Six hydraulic cylinder eyes on each demolition robot need a pivot pin, or 900 pins a year. The forks are 74 mm wide outside, with side plates of 8 or 10 mm bored 25 mm H7, and the bushed eye between them is up to 57 mm wide. The strongest cylinder pushes with 35 kN. On one side of the fork a welded block, 5 mm high, has its face 14.2 mm from the pin's axis and must keep the pin from turning. On the other side a 38 mm disc with an M8 screw retains it, and must not draw the fork together. The eye is greased from outside, in dust and water.

Bending and wear decide the material. With 35 kN spread over the eye and carried by plates 66 mm apart at their middles, the moment is 17.5 kN x 18.8 mm = 330 N m; a 24.94 mm pin sees up to about 270 MPa where its grease hole comes out. 42CrMo4 bears that easily and takes an induction-hardened skin, which the bush and grit need. The pin is turned, hardened, ground and zinc-plated, and baked at about 200 °C within four hours of plating, or hydrogen could crack its hard skin under load.

The shank is 74.5 mm long, 0.5 mm more than the fork, so the disc tightens on the pin's end and not on the fork. The 38 mm head has a flat 14 mm from the axis, which meets the block after 0.2 mm; all turning then happens in the greased bush.

A 5 mm way runs in from an M6 nipple thread in the head, and a 4 mm cross hole comes out 37 mm along, at the middle of the eye. The 5 mm way ends 12.5 mm short of the M8 screw's drilling. A round groove under the head lets the grinding wheel run out.

The model, in CadQuery:

```python
"""Short pin."""

import math

import cadquery as cq

ARM3_HALF = 37
PIN_PLAY = 0.06
PIN_FLOAT = 0.5
PIN_HEAD = 5
PIN_HEAD_D = {25: 38, 30: 46, 40: 54}
PIN_FLAT = {25: 14, 30: 16.5, 40: 21.5}
PIN_TAP, PIN_DRILL, NIPPLE_TAP, GREASE_D, GREASE_OUTLET = 16, 21, 8, 5, 4
RELIEF_R, RELIEF_DEPTH = 1, 0.5  # round groove under the head, for the grinding wheel


def grease_depth(length):
    return min(length // 2, 46)


def pin(d, length):
    """Headed, with a flat for the lock, a grease way from the head and a tapped end for the keeper; the head's seat is the origin."""
    r, head = (d - PIN_PLAY) / 2, PIN_HEAD_D[d] / 2
    groove = r - RELIEF_DEPTH + RELIEF_R
    groove_end = RELIEF_R + math.sqrt(RELIEF_R**2 - (groove - r) ** 2)
    flat = cq.Workplane("XY", origin=(PIN_FLAT[d], 0, -PIN_HEAD)).box(head, 2 * head, PIN_HEAD, centered=(False, True, False))
    outlet = cq.Workplane("YZ", origin=(0, 0, grease_depth(length))).circle(GREASE_OUTLET / 2).extrude(d)
    return (
        cq.Workplane("XZ")
        .moveTo(0, -PIN_HEAD)
        .lineTo(head - 1, -PIN_HEAD)
        .lineTo(head, 1 - PIN_HEAD)
        .lineTo(head, 0)
        .lineTo(groove, 0)
        .threePointArc((groove - RELIEF_R, RELIEF_R), (r, groove_end))
        .lineTo(r, length - 1)
        .lineTo(r - 1, length)
        .lineTo(0, length)
        .close()
        .revolve(360, (0, 0, 0), (0, 1, 0))
        .cut(flat)
        .faces(">Z").workplane(origin=(0, 0, length)).hole(8, PIN_TAP)
        .faces(">Z").workplane(origin=(0, 0, length)).hole(6.8, PIN_DRILL)
        .faces("<Z").workplane(origin=(0, 0, -PIN_HEAD)).hole(6, NIPPLE_TAP)
        .faces("<Z").workplane(origin=(0, 0, -PIN_HEAD)).hole(GREASE_D, PIN_HEAD + grease_depth(length) + 4)
        .cut(outlet)
    )


result = pin(25, 2 * ARM3_HALF + PIN_FLOAT)
```
